Batteries and an equipment tray have to be screwed down inside a welded steel hull, and the floor must stay watertight. Design the mounting that goes on the floor, one under each end of each battery: four per robot, 240 a year.

Measure x outward from the robot's middle, in mm. A 14 kg battery has two M6 × 12 screws at x 80 and 190 at this end, through feet 3 mm thick. A post with an M6 stud 9 mm long stands at x 238. Four such posts carry about 6 kg of tray and equipment. All three seats are level with each other.

The water pipe in the middle reaches x 38, and the hull's side begins at x 263. The robot drops off kerbs and climbs 30 degree slopes.

Holes through the floor would leak sooner or later, so the threads must end above it. Screws and stud all reach 9 mm down. A 12 mm bar holds that length and leaves 3 mm to the floor plate.

I use S235 flat bar, 40 × 12 mm, because it welds to the floor and has its thickness from the mill. Saw, drill and tap are all it needs. The three M6 holes go right through, which is easier than blind tapping, and the floor closes them once the rail is welded down.

The bar runs from x 50 to 256. That stays clear of the pipe, ends 7 mm from the hull's side, and puts battery and tray post on one level piece. It is symmetric across its width, so turned end for end it serves the other side.

The model, in build123d:

```python
"""Floor rail."""

from build123d import *

UP = (Align.CENTER, Align.CENTER, Align.MIN)
CUT = Mode.SUBTRACT
RAIL_X = (50, 256)
RAIL_W = 40
RAIL_T = 12
BATTERY_X = 135
BATTERY_SCREWS = 110
TRAY_POST_X = 238


def bore(d, depth, *places):
    """Flat-bottomed holes, each down the z axis of its place."""
    with Locations(*places):
        Cylinder(d / 2, depth, align=(Align.CENTER, Align.CENTER, Align.MAX), mode=CUT)


RAIL_TAPS = [BATTERY_X - BATTERY_SCREWS / 2, BATTERY_X + BATTERY_SCREWS / 2, TRAY_POST_X]

with BuildPart() as rail:
    with Locations((sum(RAIL_X) / 2, 0)):
        Box(RAIL_X[1] - RAIL_X[0], RAIL_W, RAIL_T, align=UP)
    bore(6, RAIL_T, *[(x, 0, RAIL_T) for x in RAIL_TAPS])

result = rail.part
```
